- Job: the front wall and front half of the floor of a heated water tank. Datum: middle of the tank floor's underside.
- Rear half: meets this part on the centre line, under the water.
- End walls: inner faces 281.5 to either side; they reach 310 forward, and their lower corners are rounded to 5 mm.
- Rim: its underside is 695.8 up.
- Supports: 30 mm tubes run front to back under the floor, 168 apart.
- Fittings to be welded in: a 22 mm vent socket in the wall, 10 left and 577 up; a 24 mm drain plug in the floor, 8 left and 175 forward; two 8 mm post plugs, 198 left and 242 right, both 178 forward.
- Load: water 416 mm deep at 60 °C, changed often.
- Must stay watertight and be easy to clean.
- 100 a year.

The wet corner between wall and floor is where dirt collects and a weld is hardest to clean, so I fold it. One L-shaped piece gives wall and half floor, and the seam between the two floor halves runs along the middle, across the support tubes.

It is 304 stainless, 1.5 mm, laser-cut and folded once, then pickled after welding. At 100 a year no press tool is worth making. The clear span between tubes is 138 mm; under 4.1 kPa that gives 0.0041 x 138² / (2 x 1.5²) = 17 MPa. The upright wall has no such support and will bulge by some millimetres, which is to be measured.

The inside radius is 3.5 mm, so the outside comes to 5 mm and follows the end walls' corners. The sheet is 563 wide and butts against their inner faces. Each fitting's hole is 0.2 mm over its plug: 22.2 for the vent, 24.2 for the drain and 8.2 for the posts. The plugs then locate themselves for welding.

CAD program (CadQuery, mm):

```python
"""Tank front."""

import cadquery as cq

SKIN = 1.2
PANEL_T = 1
TANK_T = 1.5
SEAM = 0.2
TUB_W = 680
SIDE = TUB_W / 2
LEG_H = 152
RIM_TOP = 879
TUBE = 30
FRAME_TOP = LEG_H + TUBE
TANK_L, TANK_W, TANK_X, TANK_R = 566, 620, -367, 3.5
TANK_H = RIM_TOP - SKIN - FRAME_TOP
VENT_BOSS = (25, 22, SIDE - PANEL_T - TANK_W / 2, 14)
VENT_X, VENT_Z = -377, 759
DRAIN_X = -375
DRAIN_Y = -175
DRAIN_D = 28
GUARD_X = -345
GUARD_POSTS = [(x, y) for x in (-220, 220) for y in (-178, 178)]
GUARD_PLUG = 8


def tank_half():
    """The front wall with half the floor; the origin is the middle of the floor's underside."""
    x, y = TANK_L / 2 - TANK_T, -TANK_W / 2
    bend = TANK_R + TANK_T
    return (
        cq.Workplane("YZ")
        .moveTo(0, 0)
        .lineTo(y + bend, 0)
        .tangentArcPoint((y, bend), relative=False)
        .lineTo(y, TANK_H)
        .lineTo(y + TANK_T, TANK_H)
        .lineTo(y + TANK_T, bend)
        .tangentArcPoint((y + bend, TANK_T), relative=False)
        .lineTo(0, TANK_T)
        .close()
        .extrude(x, both=True)
    )


wall = cq.Workplane("XZ", origin=(0, -TANK_W / 2, 0))
floor = cq.Workplane("XY")

result = (
    tank_half()
    .copyWorkplane(wall)
    .pushPoints([(VENT_X - TANK_X, VENT_Z - FRAME_TOP)])
    .circle((VENT_BOSS[1] + SEAM) / 2)
    .cutBlind(-5)
    .copyWorkplane(floor)
    .pushPoints([(DRAIN_X - TANK_X, DRAIN_Y)])
    .circle((DRAIN_D - 4 + SEAM) / 2)
    .cutBlind(5)
    .copyWorkplane(floor)
    .pushPoints([(GUARD_X - TANK_X + x, y) for x, y in GUARD_POSTS if y < 0])
    .circle((GUARD_PLUG + SEAM) / 2)
    .cutBlind(5)
)
```
